The front of a milled aluminium block in a laboratory pipettor shows five blind bores that only save weight. Each needs a closure, so that drips and wiping liquid stay out.

- Bore: 15 mm, opening into a seat 17 mm across and 3 mm deep.
- A clear guard stands 0.8 mm in front of the block's face; nothing may touch it.
- The closure must look tidy through the guard and stay in while the block moves up and down. It carries no other load.
- One fitter puts it in by hand, from the front.
- Surroundings: 4 to 40 °C, wiped with 70% ethanol.
- Quantity: five in each instrument, 1,000 a year.

Nothing pulls on this closure, so a press fit is enough and saves screws and glue. It is a plain disc turned from acetal rod, which gives a little as it goes in and stands ethanol. A thousand a year are quickly turned.

The disc is 17.08 mm across for the 17 mm seat, an interference of 0.08 mm. Acetal shrinks more than aluminium in the cold, by about 0.00009 per degree. From 20 down to 4 °C that costs 17 x 16 x 0.00009 = 0.024 mm, so the plug stays tight.

It is 3 mm thick, like the seat's depth. Pressed against the 1 mm ledge round the bore, it ends flush with the block and clear of the guard. The inner edge tapers to 16.6 mm over 0.5 mm, so the plug starts in its seat by hand. The outer edge keeps its full diameter, which leaves no groove round the visible face.

The model, in CadQuery:

```python
"""Bore plug. Its origin lies on the face that shows; it points into the bore along z."""

import cadquery as cq

PLUG_D = 17
PLUG_T = 3
PLUG_TIGHT = 0.08
PLUG_RIM = [(PLUG_D / 2 - 0.2, PLUG_T), ((PLUG_D + PLUG_TIGHT) / 2, PLUG_T - 0.5), ((PLUG_D + PLUG_TIGHT) / 2, 0)]


def turned(*points):
    """A piece turned about z from its half section (radius, z)."""
    return cq.Workplane("XZ").polyline(points).close().revolve(360, (0, 0, 0), (0, 1, 0))


result = turned((0, PLUG_T), *PLUG_RIM, (0, 0))
```
